This part is the pivot of the stylus lever in a portable roughness tester. It must turn without play, because readings go down to Ra 0.05 µm.

Distances run along the lever from the pivot axis. The lever is 1.4 mm wide with a flat top, and reaches 19.3 mm ahead and 6.5 mm behind. Two armatures, 3 mm long and 1.8 mm wide, stand on that top, centred 5 mm ahead and 5 mm behind.

The support has a flat recess 0.18 mm above the lever's top, 5.85 mm wide, from 8 mm ahead to 8.3 mm behind. A 4 mm channel runs through it, closed 7.3 mm behind. Rear corners are R1.7; the front is open.

The tip, 18.5 mm ahead, works in a 1 mm hole. From level the lever drops 0.6° and rises 2.2°. The pivot carries 14 mN and may add 1 mN at the tip per 50 µm. Coils sense the armatures, so nothing magnetic. We need 2,000 a year.

Two torsion bars in one flat foil turn without the play of a pin. The foil is 0.08 mm phosphor bronze, springy and non-magnetic, pierced and blanked with no bends.

Each bar is 0.6 mm wide and 1.3 mm long, from the lever's edge to the channel's. Together they give 2 x 41,000 x 0.6 x 0.08³ / (3 x 1.3) = 6.5 N·mm/rad, or 0.9 mN at the tip for 50 µm. Foil of 0.10 mm would nearly double that and miss the limit. At 2.2° the shear stress is 41,000 x 0.08 x 0.038 / 1.3 = 96 MPa, which hard phosphor bronze carries.

A 4 x 1.4 mm pad is bonded to the lever between the armatures, and the frame into the recess. Glue lines of 0.05 mm fill the height. The 15.8 mm rails have 0.05 mm side play, so they aim the lever at its hole.

The frame is open in front, since a crosspiece 0.05 mm above the lever would stop it rising. The rear one clears the lever's end by 0.8 mm.

The part in OpenSCAD (millimetres):

```openscad
// Flexure. The origin is on the stylus's axis, at half the lever's thickness; x runs to the rear, so the pivot axis is at x = 18.5.

$fn = 96;

LEVER_T = 1.21;
LEVER_W = 1.4;
PIVOT_X = 18.5;
FLEXURE_T = 0.08;
FLEXURE_W = 5.8;
FLEXURE_FROM = 11;
TORSION_W = 0.6;
PAD_L = 4;
BOND = 0.05;
CHANNEL_W = 4;
CHANNEL_END = 25.8;
RECESS_END = 26.8;
CHANNEL_R = 1.7;
FLEXURE_Z = LEVER_T / 2 + BOND;

rail = CHANNEL_W / 2;

// Rounded corner at [x, y], from the end face round to the long side.
function corner(x, y, r) = [
    for (i = [0 : $fn / 4])
        let (a = i * 360 / $fn)
        [x - r + r * cos(a), y - r + r * sin(a)]
];

// One side of the torsion bar and of the lever's pad.
function bar(side) = [
    [PIVOT_X + side * TORSION_W / 2, rail],
    [PIVOT_X + side * TORSION_W / 2, LEVER_W / 2],
    [PIVOT_X + side * PAD_L / 2, LEVER_W / 2]
];

// Closes the upper half of an outline with its mirror image about the x axis.
module symmetric(half) {
    polygon(concat(
        half,
        [for (i = [len(half) - 1 : -1 : 0]) [half[i][0], -half[i][1]]]
    ));
}

module blank() {
    symmetric(concat(
        corner(RECESS_END, FLEXURE_W / 2, CHANNEL_R),
        [[FLEXURE_FROM, FLEXURE_W / 2], [FLEXURE_FROM, rail]],
        bar(-1)
    ));
}

module window() {
    symmetric(concat(
        corner(CHANNEL_END, rail, CHANNEL_R),
        bar(1)
    ));
}

// Blank and window: a frame, and two torsion bars with the lever's pad between them.
module flexure() {
    translate([0, 0, FLEXURE_Z])
        linear_extrude(height = FLEXURE_T)
            difference() {
                blank();
                window();
            }
}

flexure();
```
